- Keeps loose turns of welding wire from falling behind a turning spool and winding round its stand.
- Datum: spool axis, seen from the stand side; right and up.
- Clamped between a steel backing disc, Ø114, and the hub's flange, Ø112, by four M8: (±38, 27), (−35, 3), (3, −35).
- Spool: Ø300, turning, its near flange 17 in front. It is live during welding, so nothing may touch it.
- A fixed guide arm passes behind, at the lower right: its upper edge rises to the right at 41° and passes about 95 from the axis; its face lies 1.6 behind the guard.
- It must not stand out beyond the spool.
- No load but its own weight and the odd knock. 300 a year.

A plain disc does this. It is laser-cut from 1.9 mm S235 sheet, tumbled to take the sharp edge off the rim, and powder coated. Four Ø9 holes match the hub, so the hub's own screws hold it and it needs no fixings of its own.

At Ø258 it covers most of the spool's back and stays 21 mm inside the spool's rim all round, so it makes the machine no wider. The rim stands 72 mm out from the clamped middle. Flat sheet is stiff enough for its own weight there, and a knock has 17 mm to go before it reaches the live spool. Keeping it flat also matters on the other side, where the guide arm passes 1.6 mm behind: a flanged or dished rim toward the stand would hit it.

CAD program (OpenSCAD, mm):

```openscad
// Spool guard. The origin is on the spool axis, in the face toward the stand;
// x points right as in the brief, y down, z toward the spool.

$fn = 360;

CLEAR_M8 = 9;
THIN = 1.9;

HUB_SHORT = [[-38, 27], [38, 27]];
HUB_LONG = [[-35, 3], [3, -35]];
GUARD = 258;

thickness = THIN;

// The same places, seen from the opposite face.
function flipped(spots) = [for (p = spots) [p[0], -p[1]]];

module pierced(d, spots) {
    difference() {
        children();
        for (p = spots)
            translate(p) circle(d = d);
    }
}

module stand_disc_blank(d) {
    pierced(CLEAR_M8, flipped(concat(HUB_SHORT, HUB_LONG)))
        circle(d = d);
}

linear_extrude(height = thickness)
    stand_disc_blank(GUARD);
```
